- The wind must turn this piece so that a sensor can read the flow's angle beside a UAV's air data pod, at up to 25 m/s.
- Datum: z outward from the pod's axis along the vane's shaft; x downstream.
- The shaft is 3 mm thick and ends at z = 25. The piece is bonded to it.
- The outer bearing's face is at z = 12.5; only its inner ring, 4.3 mm across, may be touched.
- A fixed collar, 10 mm across, stands from z = 12.5 to 15. The bearing opening in it is 7.2 mm. A gap on its downstream side is shaped for a finger 1.4 mm wide and limits the swing to ±30°.
- A 1.3 g brass weight with a 2.7 mm bore, 6 mm deep, goes on upstream. Its centre will be 29 mm from the shaft.
- Friction must stay low and the piece near balance. 600 a year.

Low weight and a large area well behind the shaft give the best response, so I print the vane in one piece in PA12 and drill its 3.1 mm bore for bonding.

The plate is 1 mm thick, with about 690 mm² of area between 28 and 58 mm downstream. It stands outward from z = 24 to 52, away from the pod's surface. Its 0.7 g acts 45 mm behind the shaft, 31 g mm, and the arm's longer rear part adds about 7 g mm. The weight gives 1.3 × 29 = 38 g mm ahead, so the vane nearly balances.

The arm is 5 mm thick at the hub, where bending is greatest, and tapers to 2.4 mm at both ends. The last 6 mm upstream are straight for the weight's bore.

At the foot, a 4.2 mm collar touches only the bearing's inner ring. A finger 1.4 mm wide reaches into the pod's gap and stops the swing.

CAD program (CadQuery, mm):

```python
"""Vane."""

import cadquery as cq

BEARING = (3, 7, 3)
BEARING_R = (4.5, 9.5)
BOSS_D = 10
VANE_BORE = 3.1
VANE_SHAFT_END = 25
COLLAR = (4.2, 0.5)
VANE_ARM_R, VANE_ARM_D, VANE_ROOT_D, VANE_NOSE, VANE_HUB_D, VANE_T = 24, 2.4, 5, -30, 6, 1
VANE_PLATE = [(28, VANE_ARM_R), (53, VANE_ARM_R), (58, 32), (58, 52), (37, 52)]
VANE_STOP_H = 2.5
VANE_FINGER = 1.4
WEIGHT_BORE_L = 6


def turned(profile):
    """A solid of revolution about Z, from (radius, z) corners that start and end at its two faces."""
    return (
        cq.Workplane("XZ")
        .polyline([(0, profile[0][1]), *profile, (0, profile[-1][1])])
        .close()
        .revolve(360, (0, 0), (0, 1))
    )


foot = BEARING_R[1] + BEARING[2]
hub = turned([(COLLAR[0] / 2, foot), (COLLAR[0] / 2, foot + 1), (VANE_HUB_D / 2, foot + 2), (VANE_HUB_D / 2, VANE_SHAFT_END + 2), (VANE_HUB_D / 2 - 1, VANE_SHAFT_END + 3)])
# the arm is thickest at the hub
arm = (
    turned([(VANE_ARM_D / 2, VANE_NOSE), (VANE_ARM_D / 2, VANE_NOSE + WEIGHT_BORE_L), (VANE_ROOT_D / 2, 0), (VANE_ARM_D / 2, VANE_PLATE[1][0])])
    .rotate((0, 0, 0), (0, 1, 0), 90)
    .translate((0, 0, VANE_ARM_R))
)
plate = cq.Workplane("XZ").polyline(VANE_PLATE).close().extrude(VANE_T / 2, both=True)
# a finger between the pod's stops
finger = cq.Workplane("XY", origin=(0, 0, foot + 0.5)).box(BOSS_D / 2, VANE_FINGER, VANE_STOP_H, centered=(False, True, False))
bore = cq.Workplane("XY").circle(VANE_BORE / 2).extrude(VANE_SHAFT_END + 0.5)

result = hub.union(arm).union(plate).union(finger).cut(bore)
```
